In a warehouse robot that lifts racks, four steel Tr20 × 4 screws turn at 300 rpm, and on each of them this part climbs 60 mm and carries a hollow column with the load deck. From the column's lower face as datum, the column has a 32 mm bore going up 24.5 mm and a 58 mm flange with four 5.5 mm holes on a 46 mm circle; a rubber stop ring of 52 mm outside diameter lies 12 mm below that face at the bottom of the stroke, another of 26 mm lies 26 mm above it at the top, and neither may be touched in normal work. At the bottom of the stroke the screw's thread starts only 5 mm below that face, above a plain relief. The worst off-centre rack puts 2.85 kN on one screw, grease is pressed in from the column above, and 400 parts are needed a year.

A sliding thread on a steel screw calls for bronze, and the part is round, so I turn it from phosphor bronze.

The stops leave room for 34 mm of length with 2 mm to spare at each end: a 10 mm flange under the column and a 24 mm body inside it. The body is 31.95 mm across and centres the column. The flange matches the column's 58 mm and has four M5 threads, so the screws go in from above.

Both mouths are countersunk to 21 mm, past the root of the thread, so that it runs out blunt and leaves no thin, sharp first turn. That costs 2.5 mm at each end, and leaves 29 mm of full thread, or 7.25 turns. At the bottom of the stroke the screw's relief takes another 2.5 mm, so 26.5 mm bear there, or 6.625 turns. At 18 mm mean diameter and 2 mm depth they offer π × 18 × 2 × 6.625 = 749 mm². The worst load then presses with 3.8 MPa, modest for greased bronze on short strokes.

The part in CadQuery (millimetres):

```python
"""Lift nut. The underside of its flange is z = 0, and the column's lower face rests on the flange at z = 10."""

import math
import cadquery as cq


def polar(r, angle):
    return (r * math.cos(math.radians(angle)), r * math.sin(math.radians(angle)))


def ring_of(pcd, count, first=45):
    return [polar(pcd / 2, first + 360 * k / count) for k in range(count)]


LEAD_IN = 0.5
SLIP = 0.025
LEAD = 4
NUT_BORE = 16
NUT_D, NUT_L, NUT_FLANGE_D, NUT_FLANGE, NUT_SCREWS = 32, 34, 58, 10, ring_of(46, 4)
NUT_MOUTH = 21  # both ends are countersunk past the thread's root, so that it runs out blunt


def half_section(points):
    """(radius, z) corners of a round piece."""
    return cq.Workplane("XZ").polyline(points).close()


NUT_R, NUT_SINK = NUT_D / 2 - SLIP, (NUT_MOUTH - NUT_BORE) / 2
NUT_SECTION = [(NUT_MOUTH / 2, 0), (NUT_FLANGE_D / 2 - LEAD_IN, 0), (NUT_FLANGE_D / 2, LEAD_IN), (NUT_FLANGE_D / 2, NUT_FLANGE), (NUT_R, NUT_FLANGE),
               (NUT_R, NUT_L - 1), (NUT_R - 1, NUT_L), (NUT_MOUTH / 2, NUT_L), (NUT_BORE / 2, NUT_L - NUT_SINK), (NUT_BORE / 2, NUT_SINK)]


def thread_turn(r0, r1, width0, width1, z):
    """One turn of a right-hand trapezoidal groove, which starts on +x at height z."""
    path = cq.Wire.makeHelix(LEAD, LEAD, r0, center=cq.Vector(0, 0, z))
    section = half_section([(r0, z - width0 / 2), (r1, z - width1 / 2), (r1, z + width1 / 2), (r0, z + width0 / 2)])
    return section.sweep(path, isFrenet=True)


FLANK = 2 * math.tan(math.radians(15))
NUT_TIP = 1.4
NUT_ROOT = 20.5


def make_lift_nut():
    nut = half_section(NUT_SECTION).revolve(360, (0, 0, 0), (0, 1, 0))
    depth = (NUT_ROOT - NUT_BORE) / 2 + 0.2
    groove = thread_turn(NUT_ROOT / 2 - depth, NUT_ROOT / 2, NUT_TIP + FLANK * depth, NUT_TIP, 0)
    for k in range(-1, int(NUT_L / LEAD) + 1):
        nut = nut.cut(groove.translate((0, 0, k * LEAD)))
    screws = cq.Workplane("XY").pushPoints(NUT_SCREWS).circle(5 / 2).extrude(NUT_FLANGE)
    return nut.cut(screws)


result = make_lift_nut()
```
